A drone's power board sits above a 62 × 72 mm window in its frame plate. A cover must close this window from below against spray and rinsing. 400 a year.

Datum: middle of the window, on the plate's underside; x right, y forward.
- Terminals at x = −12 hang down 15 mm, counting the lugs and screws of their 25 mm² leads.
- M3 threads in the plate: x −66 and 41, y ±44.5.
- Foam strip on the plate, 4 mm wide and 2 mm thick, to be squeezed to 1.4 mm and no further.
- The main lead comes from the left in a split grommet with a 23 mm square waist.
- Four thin cables come from the right in grommets with 11 mm waists.
- All grommets have 1.6 mm grooves. The cables are already fitted with lugs and plugs.
- A radar begins at x = 69, a camera at y = 49.
- Water that gets in must get out.

At 400 a year, with five notches and four ears, I print the pan in PA12 powder. That needs no mould, and no supports under the ears.

It is a tray of about 132 × 79 mm, 34 mm deep, with 1.6 mm walls that fit the grommets' grooves. The terminals leave 17 mm below them for the heavy leads to turn. The pan reaches further left than right, to give the main lead room to bend.

The notches are open at the rim, so the cables with their lugs are laid in and the grommets slide into place. The largest is 23 mm deep, which still leaves a closed wall below it.

The rim stops 1.4 mm short of the plate. Round pads on the ears touch the plate itself, so the screws can't crush the foam further. A 3 mm hole in the floor drains the pan.

The model, in FreeCAD:

```python
"""Belly pan. The middle of the window lies at x = 0, y = BOARD_Y (276), and the plate's underside at z = 0."""

import FreeCAD as App
import Part
from FreeCAD import Vector

CLEAR = {3: 3.4, 4: 4.5, 5: 5.5, 6: 6.6}
DRAIN_D = 3
BOARD_Y = 276
COVER_WALL = 1.6
COVER_R = 3
COVER_EAR = 4
SEAL_SQUEEZED = 1.4
PAN_XS, PAN_YS, PAN_H = (-80, 50), (237.5, 314.5), 34
PAN_SCREWS = ((-66, 231.5), (41, 231.5), (-66, 320.5), (41, 320.5))
ENTRY_SIZES = {"Main entry": (23, 18), "Loom entry": (11, 3.8), "Lead entry": (11, 2)}
PAN_ENTRIES = {"main": ("Main entry", PAN_XS[0], BOARD_Y, 0), "spray": ("Loom entry", PAN_XS[1], 248, 0), "lamp": ("Lead entry", PAN_XS[1], 263, 0),
               "radar": ("Lead entry", PAN_XS[1], 289, 0), "camera": ("Lead entry", PAN_XS[1], 304, 0)}


def rod(start, end, d):
    """A cylinder between two points."""
    way = Vector(*end) - Vector(*start)
    return Part.makeCylinder(d / 2, way.Length, Vector(*start), way)


def block(xs, ys, zs, radius=0):
    """A box between limits, with its upright edges rounded."""
    box = Part.makeBox(*(abs(b - a) for a, b in (xs, ys, zs)), Vector(min(xs), min(ys), min(zs)))
    return box.makeFillet(radius, [e for e in box.Edges if e.BoundBox.ZLength > 1]) if radius else box


def grown(limits, by):
    return limits[0] - by, limits[1] + by


def cover(xs, ys, height, way, screws, entries):
    """Closes a window of a frame plate from above (way 1) or below (way -1); its ears stop on the plate, at z = 0."""
    half = COVER_WALL / 2
    part = block(grown(xs, half), grown(ys, half), (way * SEAL_SQUEEZED, way * height), COVER_R + half)
    for x, y in screws:
        wall = min(max(x, xs[0]), xs[1]), min(max(y, ys[0]), ys[1])
        ear = block(grown(sorted((x, wall[0])), 3.6), grown(sorted((y, wall[1])), 3.6), (way * SEAL_SQUEEZED, way * COVER_EAR), 3)
        part = part.fuse(ear).fuse(rod((x, y, 0), (x, y, way * COVER_EAR), 7))
        part = part.cut(rod((x, y, 0), (x, y, way * COVER_EAR), CLEAR[3]))
    part = part.cut(block(grown(xs, -half), grown(ys, -half), (0, way * (height - COVER_WALL)), COVER_R - half))
    for kind, x, y, heading in entries.values():
        waist = ENTRY_SIZES[kind][0]
        place = App.Placement(Vector(x, y, 0), App.Rotation(Vector(0, 0, 1), heading))
        notch = block((-COVER_WALL, COVER_WALL), (-waist / 2, waist / 2), (0, way * (SEAL_SQUEEZED + waist)))
        part = part.cut(notch.transformed(place.toMatrix()))
    return part.removeSplitter()


pan = cover(PAN_XS, PAN_YS, PAN_H, -1, PAN_SCREWS, PAN_ENTRIES)
pan = pan.cut(rod((0, PAN_YS[1] - 4, -PAN_H), (0, PAN_YS[1] - 4, COVER_WALL - PAN_H), DRAIN_D))

result = pan
Part.show(result)
```
